The far end of a ball screw needs radial support while staying free to grow in length; 200 supports are needed a year. Measure from the screw's axis and from the plane where the travelling nut bracket must stop. The seat is flat, 12 mm below the axis, with M4 threads 14.5 mm either side of it and 6 mm behind the stop plane. The screw carries a 6 × 15 × 5 mm ball bearing, held on its journal by a clip, which lies 2 to 7 mm behind the stop plane. The bracket strikes the stop plane 14.5 mm and more to one side of the axis, between 5.5 and 10.5 mm below it, with up to 340 N. A cover lies 18 mm above the axis, and other parts begin 16 mm behind the stop plane. On the bracket's side, half the supports have a moving plate 21 mm from the axis, and there the cover slopes down from 12 mm out to 8.2 mm above the axis at 20 mm out.

The clip already holds the bearing on the screw, so this block needs no shoulder. A plain 15 mm bore goes right through, finished to H7 (15.000 to 15.018 mm), and the bearing can slide in it as the screw changes length. I mill the block from 6061-T6.

It is 12 mm long, which leaves 2 mm of bore in front of the bearing and 5 mm behind. A ridge 20 mm wide surrounds the bore, with 2.5 mm of wall at each side and 3.5 mm on top. Its top is 11 mm above the axis, well under the cover.

The foot is 40 mm wide and steps down to 6 mm above the axis, where counterbores take the M4 heads. It clears the moving plate by 1 mm and the sloping cover by 1.4 mm. Its front face is the stop. The bracket meets it over 5.5 × 5 mm, so 340 N presses with 12 MPa, close above the seat where it hardly tips the block.

The model, in FreeCAD:

```python
"""Tail block. The screw's axis is the x axis; x = 0 is the middle of the block, and the stop plane is its front face at x = 6."""

import FreeCAD as App
import Part
from FreeCAD import Vector


def grid(xs, ys):
    return [(x, y) for x in xs for y in ys]


def both(size, middle=0):
    return (middle - size, middle + size)


CLEAR = {2: 2.4, 2.5: 2.9, 3: 3.4, 4: 4.5}
COUNTERBORE = {2.5: 5.2, 3: 6, 4: 8}
SEAT = -12
BEARING_D = 15
BLOCK_W = 40
BLOCK_STEP = 6
RIDGE_W = 20
BLOCK_SINK = 3.5
TAIL_L, TAIL_TOP = 12, 11
TAIL_SCREWS = grid([0], both(14.5))


def counterbored(d, sink, point, depth):
    """The cutter for a counterbored hole that goes down from the point."""
    down = Vector(0, 0, -1)
    hole = Part.makeCylinder(CLEAR[d] / 2, depth, point, down)
    return hole.fuse(Part.makeCylinder(COUNTERBORE[d] / 2, sink, point, down))


def bearing_stand(x0, x1, top, screws):
    """A block on the drive's seat, with a ridge round the bearing and a counterbored step at each side."""
    block, ridge = [
        Part.makeBox(x1 - x0, width, height - SEAT, Vector(x0, -width / 2, SEAT))
        for width, height in ((BLOCK_W, BLOCK_STEP), (RIDGE_W, top))
    ]
    stand = block.fuse(ridge).removeSplitter()
    for x, y in screws:
        stand = stand.cut(counterbored(4, BLOCK_SINK, Vector(x, y, BLOCK_STEP), BLOCK_STEP - SEAT + 1))
    return stand


block = bearing_stand(*both(TAIL_L / 2), TAIL_TOP, TAIL_SCREWS)
bore = Part.makeCylinder(BEARING_D / 2, TAIL_L + 2, Vector(-TAIL_L / 2 - 1, 0, 0), Vector(1, 0, 0))

result = block.cut(bore)
Part.show(result)
```
